When a coffee machine's head swings open, a used capsule has to be pushed out of it. This part turns the last of the swing into that push. It lies in the head's middle plane.

Datum: its pivot, a 3 mm pin between lugs 2.5 mm apart.
- Push down on a flat-topped fitting 128 mm in front and 28.5 mm above, by about 7 mm, with about 3 N.
- Directly over that point a circuit board leaves 3.9 mm of height.
- In the last 12° of opening a fixed edge arrives from below; fully open, it stands 33 to 36 mm behind the pivot and 20 to 21 mm below.
- The head's floor plate lies 13 to 15.5 mm below the pivot and ends 34 mm behind it; a 4 mm slot runs in from that edge to 27.5 mm.
- Two guides stand on the floor plate, one on each side of the part, 65 and 75 mm in front of the pivot; they leave it a gap of about 2.9 mm.
- A spring lifts the fitting against this part, which is its only upper stop; at rest the part must not push it down from the height given.
- Damp, warm air; 20,000 strokes; 200,000 pieces yearly.

The two contacts set the ratio: 128 mm in front against about 35.5 mm behind, or 3.6 to 1. The heel's foot hangs 23 mm below the pivot, so the fixed edge lifts it by about 2 mm and the tip drops about 7 mm. The 3 N at the tip become about 11 N at the heel.

Everything lies in one plane, so a flat stamping does it: galvanised steel, 2 mm thick, with a 3.2 mm bore, loose enough to turn on the pin. It has 0.5 mm of play between the lugs. That alone would let the tip swing about 6 mm aside; the guides keep it within about 1 mm of the middle.

The arm is about 16 mm deep at the pivot, where it bends most, and thins to 2.4 mm over the fitting, which leaves 1.5 mm below the board. Not all of that stays free: the fitting's spring takes up the play in the bore and lifts the arm by 0.1 mm at the pivot. As the arm bears on the floor plate 27.5 mm behind the pivot, its tip rises by 0.1 × 155.5 / 27.5 = 0.57 mm, which leaves 0.9 mm. A tip 3.2 mm deep would keep only 0.13 mm, less than the mouldings vary, so the steel could rub on the board. The upper edge stays this low to 22 mm behind the fitting, as the board reaches 17 mm back. Behind the pivot, the lower edge rests on the floor plate and sets the idle position. The heel then drops through the slot on a leg 4 mm wide.

The part in CadQuery (millimetres):

```python
"""Ejector lever. Flat; x runs to the rear and y up, with the pivot at (128, 259)."""

import cadquery as cq

ROOF_TOP = 246
HINGE_Z = 237
PORT_Z = 283
ROCKER_Y = 128
ROCKER_Z = 259
ROCKER_T = 2
ROCKER_BORE = 3.2
ELBOW_TOP = PORT_Z + 4.5
ROCKER = [(-0.5, ELBOW_TOP, 1), (14, ELBOW_TOP, 10), (ROCKER_Y - 4, ROCKER_Z - 7, 20), (148, ROOF_TOP, 3), (157, ROOF_TOP, 1),
          (161.5, HINGE_Z + 3, 2), (161.5, HINGE_Z - 1, 1.9), (165.5, HINGE_Z - 1, 1.9), (165.5, HINGE_Z + 6, 3), (160, ROOF_TOP + 8, 5),
          (ROCKER_Y + 2, ROCKER_Z + 8, 20), (22, ELBOW_TOP + 2.4, 20), (-0.5, ELBOW_TOP + 2.4, 1)]  # the thin tip clears the board even with the bore's play taken up


def outline(*corners):
    """A plan from corners (x, y, radius), anticlockwise."""
    points = [(x, y) for x, y, r in corners]
    plan = cq.Sketch().polygon(points + points[:1])
    for x, y, r in corners:
        plan = plan.reset().vertices(cq.selectors.NearestToPointSelector((x, y, 0))).fillet(r)
    return plan.reset()


plan = outline(*ROCKER).push([(ROCKER_Y, ROCKER_Z)]).circle(ROCKER_BORE / 2, mode="s").reset()
lever = cq.Workplane("XY").placeSketch(plan).extrude(ROCKER_T)

result = lever
```
